Between a worm and the face of its gear motor we need a spacer that turns with the shaft and passes the worm's rearward push to the motor's casing.

From the spacer's middle, with Z along the shaft toward the motor: the worm's end, 7.3 mm across, lies at Z = −4.1 and turns with the shaft. The motor's fixed ABS face lies at Z = 4.1. It has a flat land from 6.6 to 9.0 mm across round the motor's turning output socket, which yields to the rear. The shaft is a cross axle, 4.7 mm across with 1.82 mm arms. Fixed blocks stand at X = ±4.1.

The push reaches 66 N when the motor stalls, and the shaft turns at 275 rpm when the toy walks. The faces are greased. The spacer must not wander along the shaft by itself. 30,000 a year.

The sliding face decides this piece: the push must go into the fixed land, since the turning socket inside it yields.

An 8 mm flange covers the land from 6.6 to 8 mm, an area of 16 mm². At stall that gives 66/16 = 4 MPa, for short spells. A larger flange would soon meet the blocks, which stand 8.2 mm apart.

Acetal runs on the ABS face as an unlike, slippery partner. The piece is moulded in a split cavity, with a core from each end for the cross hole.

It is 7.8 mm long, which leaves 0.2 mm to each neighbour. The flanges are 1.2 mm thick. Between them the body drops to 6.8 mm, still 1 mm outside the tips of the cross hole.

The hole's arms are 1.8 mm wide over the middle 3.6 mm and grip the 1.82 mm axle there. From this land the hole opens toward both ends for draft and has a lead-in, so that the bush starts easily.

The model, in build123d:

```python
"""Bush."""

from functools import cache
from math import radians, sqrt, tan
from build123d import *

BEAM_T = 7.8
CROSS, CROSS_ARM = 4.8, 1.8  # cross hole of the system
CROSS_LAND = 3.6
LEAD_IN = 0.3
DRAFT = 0.55
SLOPE = tan(radians(DRAFT))
UP = (Align.CENTER, Align.CENTER, Align.MIN)
CUT, KEEP = Mode.SUBTRACT, Mode.INTERSECT
BUSH, BUSH_WAIST, FLANGE_T = 8, 6.8, 1.2  # the greased flange bears on the motor's face, round its socket


def cone(diameter, low, high, way):
    """A drafted round about Z, of that diameter at low; way 1 widens upward and -1 narrows."""
    return Solid.make_cone(diameter / 2, diameter / 2 + way * SLOPE * (high - low), high - low, Plane.XY.offset(low))


@cache
def cross_socket(depth, land, play=0):
    """A cross hole from its floor at z = 0: parallel over the land that grips, then drafted up to a mouth with a lead-in."""
    half = (CROSS_ARM + play) / 2
    mouth = half + SLOPE * (depth - land)
    with BuildPart() as socket:
        with BuildSketch(Plane.XZ, Plane.YZ):
            Polygon((-half, 0), (half, 0), (half, land), (mouth, depth), (-mouth, depth), (-half, land), align=None)
        extrude(amount=CROSS, both=True)
        add(cone(CROSS, 0, depth, 1), mode=KEEP)
        with Locations((0, 0, depth - LEAD_IN)):
            Cone(CROSS_ARM / sqrt(2), CROSS_ARM / sqrt(2) + 2 * LEAD_IN, LEAD_IN, align=UP)
    return socket.part


@cache
def cross_hole(length=BEAM_T, play=0):
    with BuildPart() as hole:
        add(cross_socket(length / 2, CROSS_LAND / 2, play))
        mirror(about=Plane.XY)
    return hole.part


with BuildPart() as bush:
    Cylinder(BUSH / 2, BEAM_T)
    Cylinder(BUSH / 2, BEAM_T - 2 * FLANGE_T, mode=CUT)
    Cylinder(BUSH_WAIST / 2, BEAM_T)
    add(cross_hole(), mode=CUT)

result = bush.part
```
